To sit lightly on the pool floor, a cleaner carries two blocks under its deck, each of which must give at least 1 N of lift. A block hangs on two posts 40 mm apart, which are 6.8 mm across at the tip and 22 mm long below a 9.4 mm shoulder; a 3.5 mm screw with a 12 mm washer closes each post from below. The room is 95 x 80 mm, centred on the posts, with the long side in line with them. It stays under water, less than 3 m deep, for whole seasons, and 40,000 blocks are needed a year.

Lift comes from volume and low weight, so the block fills most of its room: 84 x 72 x 22 mm, with 10 mm corners. After draft and holes that is about 126 cm³. At 0.11 g/cm³ the foam weighs 14 g, and the lift is (126 - 14) x 0.0098 = 1.1 N.

The cells must be closed, or the block would slowly fill with water. It is foamed in a shut mould, which gives it a skin and forms both holes without cutting. A hollow moulding with 2 mm walls of polyethylene would weigh about 33 g and lift only (126 - 33) x 0.0098 = 0.9 N, and one leak would end even that.

The holes start at 7.6 mm and narrow with the posts. The 22 mm height matches the posts, so the washers hold the block without crushing it. The sides have 2 degrees of draft, and the edges of the narrow face are rounded to 3 mm.

The part in build123d (millimetres):

```python
"""Trim float, drawn upside down: z = 0 is its wide upper face, which lies against the posts' shoulders."""

import math
from build123d import *

DRAFT = 1.0
FINE_DRAFT = 0.6  # the holes
BOSS_D = 7.4  # the holes start 0.2 wider
FLOAT_SIZE = (84, 72, 22)
FLOAT_SCREW_X = 20


def tan(degrees):
    return math.tan(math.radians(degrees))


def pin(at, d, start, end, draft=FINE_DRAFT, plane=Plane.XY):
    """A round boss or core pin along the plane's normal: d across at start, and narrower toward end by its draft."""
    base = Plane(plane.from_local_coords((*at, start)), x_dir=plane.x_dir, z_dir=plane.z_dir * math.copysign(1, end - start))
    length = abs(end - start)
    return Solid.make_cone(d / 2, d / 2 - length * tan(draft), length, base) if draft else Solid.make_cylinder(d / 2, length, base)


def tapered(face, start, end, draft=FINE_DRAFT, plane=Plane.XY):
    """The face as it lies at start, run to end, and narrowed on the way by its draft."""
    return Solid.extrude_taper(plane.offset(start) * face, plane.z_dir * (end - start), draft)


def rounded(size, r, at=(0, 0), grow=0.0):
    with BuildSketch() as sketch:
        with Locations(at):
            RectangleRounded(size[0] + 2 * grow, size[1] + 2 * grow, r + grow)
    return sketch.sketch.face()


with BuildPart() as block:
    add(tapered(rounded(FLOAT_SIZE, 10), 0, FLOAT_SIZE[2], 2 * DRAFT))
    fillet(block.faces().sort_by(Axis.Z)[-1].edges(), 3)
    add([pin((x, 0), BOSS_D + 0.2, 0, FLOAT_SIZE[2], FINE_DRAFT) for x in (-FLOAT_SCREW_X, FLOAT_SCREW_X)], mode=Mode.SUBTRACT)

result = block.part
```
